Inside each fork of a pallet robot, scissors raise the fork's top. Two of these arms, joined by a flat brace, make one leg of a scissor. 3200 a year.

What it must meet:
- End pivots 340 mm apart and a middle pivot halfway along, 19 above the line between them; this offset gives the drive its lever when the fork is low.
- All three take lined bushes, 18 mm outside and 10 long in the arm.
- When lowered, a floor lies 17 below the lower pivot and a ceiling 17 above the upper one.
- The brace, 25 x 8, meets the arm's side 75 from the middle and 20 above the line.
- At pick-up: a push of 4.7 kN along the lower limb, between the lower and middle pivots, and 0.61 kN across the arm's upper end. If the lift jams there: 12.5 and 1.65 kN. If it jams at full height, the same drive force gives 15 kN along the lower limb and 10.4 kN straight down on the upper end, which then stands 108 to the side of the middle pivot.

The floor and ceiling decide the width. With 17 mm to either, ends of 16 mm radius clear by 1 mm, so the arm is 32 wide. It is 10 thick, as long as the bushes.

Two straight limbs of that width run from the ends to the raised middle pivot. The bend makes room for the brace, which lies fully on the arm's side.

The middle bore is the weakest section, with a modulus of 10 x (32³ - 18³) / (6 x 32) = 1400 mm³. At pick-up, bending gives about 75 MPa and the push 33, 108 in all. The push runs straight from pivot to pivot, so the offset adds no bending. In a jam at that height it is about 290 MPa, still below the 355 of S355, which also welds well to the brace.

In a jam at full height the arm can't bear the same drive force: 10.4 kN at 108 mm is 1120 N m, which bends it to about 800 MPa. It reaches 355 already some 30 mm above pick-up. So the lift drive's designer is asked to let the force limit fall as the fork rises, from 50 kN a fork at pick-up to 19 halfway up and 8 at full height. Then no upper end gets more than 1.65 kN, and the drive keeps 2.7 times the force that the load needs. A jam at full height then puts 1.65 kN at 108 mm, or 178 N m, on the arm: about 127 MPa from bending and 17 from the push, 144 in all. The arm depends on this limit, and no fork may lift before it is set.

The outline is laser cut. The 18 mm bores are reamed only after two arms are welded, so that each pair's bushes are in line. Zinc plating follows.

CAD program (CadQuery, mm):

```python
"""Scissor arm. Two are welded to a brace, and then reamed in line."""

from math import atan2, degrees, hypot
import cadquery as cq

ARM_L, ARM_W, ARM_T, ARM_CRANK = 340, 32, 10, 19  # the middle pin lies above the chord, which gives the screw its lever when the fork is low
SEAT_D = 18


def slot(body, a, b, width, height):
    dx, dy = b[0] - a[0], b[1] - a[1]
    return (
        body.pushPoints([((a[0] + b[0]) / 2, (a[1] + b[1]) / 2)])
        .slot2D(hypot(dx, dy) + width, width, degrees(atan2(dy, dx)))
        .extrude(height)
    )


ends, middle = [(ARM_L / 2, 0), (-ARM_L / 2, 0)], (0, ARM_CRANK)
arm = cq.Workplane("XY")
for end in ends:
    arm = slot(arm, end, middle, ARM_W, ARM_T)
arm = arm.pushPoints([*ends, middle]).circle(SEAT_D / 2).cutThruAll()

result = arm
```
